- Closes a long, narrow electronics housing that works at 50 m in sea water: 0.5 MPa from outside.
- The housing's opening is 522 x 58 mm with 7 mm corners. Its flat flange is 13 mm wide all round.
- M3 threads lie 9 mm outside the opening's long sides: eight a side, 74 mm apart, the outer ones 259 mm from the middle.
- The housing fits between two beams 548 mm apart.
- Seal: a 2 mm O-ring cord between lid and flange.
- Inside, a battery ends 15 mm below the flange's face and carries an 18 mm foam pad. The lid squeezes the pad to 13 mm, which holds the battery down. All else inside stays at least 2.5 mm below that face.
- Opened for service, and must find its place again by itself.
- Needed: 10 a year.

Water pressure pushes this lid on to its seat, so the screws only hold the squeeze of the seal and of the battery's pad. What matters is how the plate bends over the 58 mm opening.

I mill it from 6061-T6 plate, sealing face first, and anodise it. The flange area is 4 mm thick. A solid pilot, 2 mm high and 0.1 mm smaller all round than the opening, locates the lid and makes it 6 mm thick where it spans. As a simply supported strip it sees 0.75 × 0.5 MPa × (58/6)² = 35 MPa and sinks about 0.05 mm, so the seal stays pressed. The pilot leaves the foam pad 15 − 2 = 13 mm and clears all else inside by 0.5 mm.

The O-ring groove is in the lid, 3.5 mm outside the opening and inside the screws. It is 1.5 mm deep and 2.8 mm wide: the cord is squeezed by a quarter and fills three quarters of the groove. The lid is 547 mm long, which leaves 0.5 mm to each beam.

CAD program (FreeCAD, mm):

```python
"""Pod lid. The middle of the housing's opening is at x = 0, y = 10; the sealing face is z = 0, and the pilot points to +z, into the housing."""

import math

import FreeCAD as App
import Part
from FreeCAD import Vector

SPIGOT = 0.1  # off a pilot
CLEAR = {3: 3.4, 4: 4.5, 5: 5.5, 6: 6.6, 10: 10.5}
RIM, GROOVE_AT, LID_SCREW_AT = 13, 3.5, 9  # every lid's flange, measured from its pocket
GROOVE_WIDE = 2.8
GROOVE_DEEP = 1.5
LID_PILOT = 2
BEAM_Y, BEAM_T = 280, 12
POD_HALF, POD_MID, POD_POCKET, POD_CORNER = BEAM_Y - BEAM_T / 2, 10, 58, 7
POD_LID_T = 4


def oblong(length, width, radius, at=(0, 0)):
    x, y = length / 2 - radius, width / 2 - radius
    corners = [(x, y, 0), (-x, y, 90), (-x, -y, 180), (x, -y, 270)]
    arcs = []
    for cx, cy, start in corners:
        points = []
        for angle in (start, start + 45, start + 90):
            a = math.radians(angle)
            points.append(Vector(at[0] + cx + radius * math.cos(a), at[1] + cy + radius * math.sin(a), 0))
        arcs.append(Part.Arc(*points).toShape())
    edges = []
    for i, arc in enumerate(arcs):
        following = arcs[(i + 1) % 4]
        edges.append(arc)
        edges.append(Part.makeLine(arc.Vertexes[-1].Point, following.Vertexes[0].Point))
    return Part.Face(Part.Wire(edges))


def pad(sketch, start, end):
    """Extrudes a sketch between two heights."""
    return sketch.translated(Vector(0, 0, start)).extrude(Vector(0, 0, end - start))


def drill(points, d, depth):
    """Holes into a face that looks toward +z."""
    return [Part.makeCylinder(d / 2, depth, p - Vector(0, 0, depth)) for p in points]


def pod_pocket(by=0.0):
    """The pocket's outline, grown by the given amount."""
    return oblong(2 * (POD_HALF - RIM + by), POD_POCKET + 2 * by, POD_CORNER + by, (0, POD_MID))


def pod_holes(z):
    return [Vector(-259 + 74 * k, POD_MID + s * (POD_POCKET / 2 + LID_SCREW_AT), z) for k in range(8) for s in (-1, 1)]


plate = pad(oblong(2 * POD_HALF - 1, POD_POCKET + 2 * RIM, 2, (0, POD_MID)), -POD_LID_T, 0)
pilot = pad(pod_pocket(-SPIGOT), 0, LID_PILOT)
groove = pad(pod_pocket(GROOVE_AT + GROOVE_WIDE / 2), -GROOVE_DEEP, 0).cut(
    pad(pod_pocket(GROOVE_AT - GROOVE_WIDE / 2), -GROOVE_DEEP, 0)
)

lid = plate.fuse(pilot).removeSplitter()
lid = lid.cut(groove)
result = lid.cut(drill(pod_holes(0), CLEAR[3], POD_LID_T)).removeSplitter()
Part.show(result)
```
